- End bush of a small dry suspension strut on a toy car.
- Datum: the open end of the strut's ABS tube, 8.6 mm outside and 6.04 mm inside, with a 0.3 mm chamfer in its mouth.
- A 3 mm steel rod slides through it. The rod's 5.5 mm head, inside the tube, must stop against it at full extension.
- At full compression the strut's upper cap, 8.6 mm across, lands on it from outside.
- Loads: 15 N outward when the axle drops; 35 N inward when the car lands hard.
- No oil; dust and sand.
- 20,000 a year, four to a car.

Two stops meet in this ring, one from each side. It is moulded in ABS, like the tube, so that it can be glued in.

A spigot of 6.0 mm goes 3 mm into the tube. Less the chamfers on its tip and in the tube's mouth, the bond is 2.4 mm long and covers about 45 mm², so 15 N loads it to 0.3 MPa. The flange matches the tube at 8.6 mm and is 1.2 mm thick; it lies on the tube's rim, so a hard landing presses on the wall and not on the glue.

The bore is 3.2 mm over the full 4.2 mm length. That guides the rod with 0.1 mm of play all round and lets it run dry. The spigot's tip is chamfered outside, for entry into the tube. The bore is chamfered only at its outer end; the rod comes in from the inner end, where the edge is sharp, and is led in by the chamfer on its own tip.

The part in CadQuery (millimetres):

```python
"""Strut gland."""

import cadquery as cq

TUBE_D = 8.6
TUBE_BORE = 5.9
GLAND_H = 3
GLAND_LIP = 1.2
ROD_D = 3

r, bore = TUBE_BORE / 2 + 0.05, ROD_D / 2 + 0.1

# A closed profile of (radius, height), revolved about an axis.
result = (
    cq.Workplane("XZ")
    .polyline(
        [
            (bore, -GLAND_H),
            (r - 0.3, -GLAND_H),
            (r, -GLAND_H + 0.3),
            (r, 0),
            (TUBE_D / 2, 0),
            (TUBE_D / 2 - 0.3, GLAND_LIP),
            (bore + 0.2, GLAND_LIP),
            (bore, GLAND_LIP - 0.2),
        ]
    )
    .close()
    .revolve(360, (0, 0, 0), (0, 1, 0))
)
```
